Each stator tooth of a small motor needs a cap on its plain end, to keep the coil off the steel and in its place while it is wound. Radii are from the motor's axis and heights from the steel's end face. The tooth is 5 mm wide between radii 31 and 39.2 mm, with a yoke outside it to 42.5 mm; segments repeat every 20°. Its shoe is 7.4 mm wide at 31 mm and spreads to 9.6 mm at 29.9 mm. A slot in the steel, 1.8 mm radially by 1 mm, is centred at 39.5 mm.

Film 0.2 mm thick on the tooth's flanks stands 0.8 mm past the steel and must lap over the cap. The coil has three layers of 0.76 mm wire between 31.2 and 39.0 mm. Resin is later cast round it all and turned to radius 40.5 mm and height 4.2 mm. It may reach 105 °C in use. The yearly need is 54,000.

Hot resin, thin walls and 54,000 a year point to injection moulding in PPS-GF40.

The bridge over the tooth is 5 mm wide, flush with the steel, so the film runs straight on over it. It is 1.3 mm high: 0.8 for the lap, then a 0.5 mm radius on which the wire bends. Three layers pile up to 3.6 mm. Two flanges 0.8 mm thick rise to 3.4 mm, past the middle of the outermost wire, and have 0.5° of draft. Their faces at 31 and 39.2 mm leave the film's thickness at each end of the coil.

A peg 1.4 mm long sits in the steel's slot with 0.06 mm of play. On so short a peg the cap could twist, so two lugs straddle the shoe's slopes, 1.2 mm deep, with 0.05 mm of play. The yoke plate is 0.8 mm thick and stops 0.1 mm short of the joint with the next segment. Its rim has one whole foot and two halves at 40.5 mm, which the turning bares.

CAD program (CadQuery, mm):

```python
"""Tooth insulator. The cap on a stack's plain end. It is flush with the slot's walls, so that the liners lap over it."""

import math
import cadquery as cq

SEAT_D = 85  # the yoke's outside diameter
TEETH = 18
TOOTH_PITCH = 360 / TEETH
SLOT_OPENING = 0.9
SHOE_TIP, SHOE_BACK_W = 29.9, 7.4  # where the shoe's tips begin to slope, from the axis, and its width at the back
TOOTH_W = 5
SHOE_BACK, YOKE_FRONT = 31, 39.2  # the slot's two flat ends, from the axis
KEY_AT, KEY_L, KEY_W = 39.5, 1.8, 1  # the slot that lines up a stack and takes the insulators' pegs, behind the tooth's root
LINER_LAP = 0.8  # it stands past the stack at both ends, and laps over the insulators
CAP_T, CAP_EDGE = 0.8, 0.5
BRIDGE_H = LINER_LAP + CAP_EDGE
CAP_GAP = 0.1  # to the joint with the next segment
FLANGE_H, FLANGE_T = 3.4, 0.8
FLANGES = ((SHOE_BACK - FLANGE_T / 2, 9.6), (YOKE_FRONT + FLANGE_T / 2, 6.4))  # on the shoe and on the yoke: the middle, from the axis, and the width
PEG_L, PEG_PLAY, PEG_LEAD = 1.4, 0.06, 0.2
LUG_L, LUG_INSIDE, LUG_PLAY, LUG_DRAFT = 1.2, 3.9, 0.05, 2  # two lugs straddle the shoe, and keep the insulator from turning on its peg
DRAFT = 0.5
RESIN_D = 81
FOOT_R, FOOT_ANGLE, FOOT_STEP = RESIN_D / 2, 7.5, 0.35  # the insulators' feet, which the turning bares


def polar(r, angle):
    return r * math.cos(math.radians(angle)), r * math.sin(math.radians(angle))


def sector(r, angle, middle=0):
    return (
        cq.Workplane("XY")
        .lineTo(*polar(r, middle - angle / 2))
        .threePointArc(polar(r, middle), polar(r, middle + angle / 2))
        .close()
        .extrude(CAP_T)
    )


def yoke_plate(gap, front, feet):
    """The insulator's plate on the yoke, with one whole foot and two halves."""
    plate = cq.Workplane("XY").circle(FOOT_R - FOOT_STEP).extrude(CAP_T)
    for middle in (-TOOTH_PITCH / 2, 0, TOOTH_PITCH / 2):
        plate = plate.union(sector(feet, FOOT_ANGLE, middle))
    apex = gap / math.sin(math.radians(TOOTH_PITCH / 2))
    plate = plate.intersect(sector(SEAT_D, TOOTH_PITCH).translate((apex, 0, 0)))
    return plate.cut(cq.Workplane("XY").rect(2 * front, SEAT_D).extrude(CAP_T))


(shoe_flange, shoe_flange_w), _ = FLANGES

# bridge over the tooth, rounded for the wire
bridge = (
    cq.Workplane("XY", origin=(shoe_flange, 0, 0))
    .box(FLANGES[1][0] - shoe_flange, TOOTH_W, BRIDGE_H, centered=(False, True, False))
    .edges("|X and >Z")
    .fillet(CAP_EDGE)
)

# plates on yoke and shoe
shoe_plate = cq.Workplane("XY").center(shoe_flange, 0).rect(FLANGE_T, shoe_flange_w).extrude(CAP_T)
part = bridge.union(yoke_plate(CAP_GAP, YOKE_FRONT, FOOT_R)).union(shoe_plate)

# the two flanges that the end turns lie between
for x, width in FLANGES:
    part = part.union(
        cq.Workplane("XY", origin=(x, 0, CAP_T))
        .rect(FLANGE_T, width)
        .extrude(FLANGE_H - CAP_T, taper=DRAFT)
    )

# peg
peg = (
    cq.Workplane("XY", origin=(KEY_AT, 0, 0))
    .slot2D(KEY_L - 2 * PEG_PLAY, KEY_W - 2 * PEG_PLAY)
    .extrude(-PEG_L)
    .faces("<Z")
    .edges()
    .chamfer(PEG_LEAD)
)
part = part.union(peg)

# lugs, behind the shoe's two slopes
half = math.radians(TOOTH_PITCH / 2)
tip = SLOT_OPENING / 2 / math.sin(half)
side = (SHOE_TIP - tip) * math.tan(half)
slope = (side - SHOE_BACK_W / 2) / (SHOE_BACK - SHOE_TIP)
slope_end = SHOE_BACK_W / 2 + LUG_PLAY * math.hypot(1, slope)  # half the width at the shoe's back, with the play
lug = (
    cq.Workplane("XY")
    .polyline(
        [
            (SHOE_BACK - (LUG_INSIDE - slope_end) / slope, LUG_INSIDE),
            (SHOE_BACK, LUG_INSIDE),
            (SHOE_BACK, shoe_flange_w / 2),
            (SHOE_BACK - FLANGE_T, shoe_flange_w / 2),
            (SHOE_BACK - FLANGE_T, slope_end + FLANGE_T * slope),
        ]
    )
    .close()
    .extrude(-LUG_L, taper=LUG_DRAFT)
)
part = part.union(lug).union(lug.mirror("XZ"))

result = part
```
